This part brings 100 A from a cable to the fixed contact in one pole of a circuit breaker that must also break 25 kA. Y runs from the pole's middle toward the terminal, Z from the breaker's back.

- Cable lug: M8 screw at Y 56.5, lug face at Z 23, nut trapped underneath. Tightened with 10 N m; the cable pulls with 190 N.
- Fixed contact tip, 7 x 8 mm: centred at Y 28, its back at Z 12.
- The moving arm leaves the tip toward lower Y. A fault current should push the arm away.
- Lowest arc plate: underside at Z 15, from Y 25 to 39.5. The arc must be led off the tip and under the plates; keep 3 mm below them.
- Chamber: floor at Z 3, 19.9 mm wide there; end wall at Y 46.2. An M3 screw comes through the floor at Y 32.
- 160,000 a year.

The bar has to reach a terminal 20 mm above the chamber floor and still pass under the contact, so I fold it from one copper strip in a progressive die and silver plate it. At 16 x 2.5 mm it carries 100 / 40 = 2.5 A/mm², and 3.1 beside the M3 hole.

From the terminal it drops to the floor, runs below the tip and turns back at Y 24. The current in the upper leg then flows against that in the arm, and a fault pushes them apart. The inside bend radius is 2 mm, which leaves 4 mm between the legs.

Beyond the tip the upper leg narrows from 16 to 6 mm and ends at Y 39.5, as a runner for the arc. Its top is at Z 12, 3 mm below the plates.

The floor screw needs more thread than 2.5 mm of sheet, so a collar adds 1.6 mm. It stays 2.4 mm below the upper leg. It is drawn from the copper of its own hole, 2.8 mm for a rolled thread, which yields 15 mm³ at most. At 4 mm outside the collar takes 10 mm³; at 5.5 mm it would take 28, and couldn't be drawn.

CAD program (OpenSCAD, mm):

```openscad
// Line bar.

$fn = 96;

FLOOR = 3;
TERMINAL_Y = 56.5;
PAD_TOP = 23;
BAR_T = 2.5;
BAR_W = 16;
BAR_BEND = 2;
BAR_CORNER = 1.5;
BAR_END = 64.5;
LUG_HOLE = 8.4;
LINE_RISER_Y = 44.75;
LOOP_Y = 24;
LOOP_END = 33;
RUNNER_W = 6;
RUNNER_END = 39.5;
LINE_SCREW_Y = 32;
LINE_SCREW_D = 3;
COLLAR_H = 1.6;
COLLAR_D = 4;  // no wider than the copper from its hole can fill
LOOP_TOP = FLOOR + 2 * BAR_T + 2 * BAR_BEND;
eps = 0.01;

// Points of an arc about a centre, from one angle to another.
function arc(centre, r, from, to) =
    let (n = ceil($fn * abs(to - from) / 360))
    [for (i = [0 : n])
        let (a = from + (to - from) * i / n)
        centre + r * [cos(a), sin(a)]];

// The edge view of the folded strip, drawn as (Y, Z).
module side_view() {
    outside = BAR_BEND + BAR_T;
    upper = [LINE_RISER_Y + BAR_T / 2 + BAR_BEND, PAD_TOP - outside];
    lower = [LINE_RISER_Y - BAR_T / 2 - BAR_BEND, FLOOR + outside];
    middle = [LOOP_Y, (FLOOR + LOOP_TOP) / 2];
    polygon(concat(
        [[BAR_END, PAD_TOP]],
        arc(upper, outside, 90, 180),
        arc(lower, BAR_BEND, 0, -90),
        arc(middle, BAR_BEND, 270, 90),
        [[LOOP_Y + eps, LOOP_TOP - BAR_T], [LOOP_Y + eps, LOOP_TOP]],
        arc(middle, outside, 90, 270),
        arc(lower, outside, -90, 0),
        arc(upper, BAR_BEND, 180, 90),
        [[BAR_END, PAD_TOP - BAR_T]]
    ));
}

// The leg in plan: square where it meets the loop, rounded towards the runner.
module leg() {
    hull() {
        translate([-BAR_W / 2, LOOP_Y])
            square([BAR_W, BAR_CORNER]);
        offset(r = BAR_CORNER) offset(delta = -BAR_CORNER)
            polygon([
                [BAR_W / 2, LOOP_Y], [BAR_W / 2, LOOP_END], [RUNNER_W / 2, RUNNER_END],
                [-RUNNER_W / 2, RUNNER_END], [-BAR_W / 2, LOOP_END], [-BAR_W / 2, LOOP_Y]
            ]);
    }
}

// What is cut off a corner of the terminal end.
module corner_cut() {
    translate([BAR_W / 2 - BAR_CORNER, BAR_END - BAR_CORNER, PAD_TOP - BAR_T - eps])
        linear_extrude(BAR_T + 2 * eps)
            difference() {
                square(BAR_CORNER + eps);
                circle(BAR_CORNER);
            }
}

difference() {
    union() {
        // turned back under the contact, so that a fault current repels the arm
        rotate([90, 0, 90])
            linear_extrude(BAR_W, center = true)
                side_view();

        // it ends in a runner, which leads the arc off the tip and under the plates
        translate([0, 0, LOOP_TOP - BAR_T])
            linear_extrude(BAR_T)
                leg();

        // collar drawn up from the sheet
        translate([0, LINE_SCREW_Y, FLOOR + BAR_T - eps])
            cylinder(d = COLLAR_D, h = COLLAR_H + eps);
    }

    corner_cut();
    mirror([1, 0, 0]) corner_cut();

    translate([0, TERMINAL_Y, PAD_TOP - BAR_T - eps])
        cylinder(d = LUG_HOLE, h = BAR_T + 2 * eps);

    translate([0, LINE_SCREW_Y, FLOOR - eps])
        cylinder(d = LINE_SCREW_D, h = BAR_T + COLLAR_H + 2 * eps);
}
```
